The propeller guard of our teaching quadcopter is held at each corner by a clear polycarbonate spoke, 2 mm thick and 8 mm wide, which is too soft alone. We want a stiffener lying flat against its underside. Take the arm-tip screw as x = 0, with x outward. M3 screws pass through the spoke at x = 0 and x = 53; the outer one goes on up into the guard's corner post, which is nylon, 32 mm high, and carries the guard's upper ring. At the root, spoke and stiffener share a slot 4.2 mm high, closed by a wall at x = -4 and open at x = 4. When the craft bumps a wall, about 25 N pushes the post inward, and blade tips turn 6.75 mm from its face, 25 to 27 mm above the spoke. Indoors, 1,200 a year.

Stiffness is the whole job, and the slot leaves 2.2 mm of height beside the spoke, so the material has to supply it. The strip is 2 mm aluminium sheet, 6061-T6, which has about 30 times the modulus of polycarbonate. As wide as the spoke, it therefore makes the pair about 31 times as stiff as the spoke alone, even if the two slide on each other. Screwed together at both ends they should do better than that. A bump test must show how much.

Phenolic laminate, at about 3.5 times the modulus of polycarbonate, would be too soft to keep the post out of the blades. A bump on the upper ring bends the spoke's end with 25 N x 32 mm = 800 N mm. Over the 49 mm outside the slot, a sliding pair with laminate (about 55,000 N mm²) would then tilt by 0.7 rad, which brings the post some 18 mm inward at the blades' height, against 6.75 mm of room. Even if the two bent fully as one it would come in about 6 mm, and its own bend adds about 2 mm. Any help from the rings is left out. With aluminium, a sliding pair (about 385,000 N mm²) tilts by only 0.1 rad. That holds the post to about 3 mm, or 5 mm with its own bend, so it stays clear of the blades. The strip then takes about 770 of the 800 N mm, which stresses it to 145 N/mm². Soft aluminium would stay bent at that; 6061-T6 yields at about 240 N/mm².

The strip is routed and deburred, 61 mm long and 8 mm wide, with 3.3 mm holes 53 mm apart. It weighs 2.5 g, about 1.2 g more than in laminate. Its root end is square, with 1 mm corners, and meets the slot's wall at x = -4. The outer end is a 4 mm radius round the post screw.

CAD program (CadQuery, mm):

```python
"""Guard strut, aluminium 6061-T6: laminate would let the post into the blades. Screwed to the spoke at both ends, so that the two bend as one; x = 0 is the arm's tip."""

import cadquery as cq

M3_HOLE = 3.3
SHEET = 2  # laminate, polycarbonate and aluminium alike
MOTOR_R = 110
TIP_R = 130
GUARD_R = 73
SPOKE_W = 8
CORNER_R = MOTOR_R + GUARD_R
SPOKE_END = TIP_R - SPOKE_W / 2

span = CORNER_R - TIP_R
strut = (
    cq.Workplane("XY")
    .moveTo(SPOKE_END - TIP_R, -SPOKE_W / 2)
    .lineTo(span, -SPOKE_W / 2)
    .threePointArc((span + SPOKE_W / 2, 0), (span, SPOKE_W / 2))
    .lineTo(SPOKE_END - TIP_R, SPOKE_W / 2)
    .close()
    .extrude(SHEET)
    .edges("|Z and <X")
    .fillet(1)
    .faces(">Z")
    .workplane(origin=(0, 0, 0))
    .pushPoints([(0, 0), (span, 0)])
    .hole(M3_HOLE)
)

result = strut
```
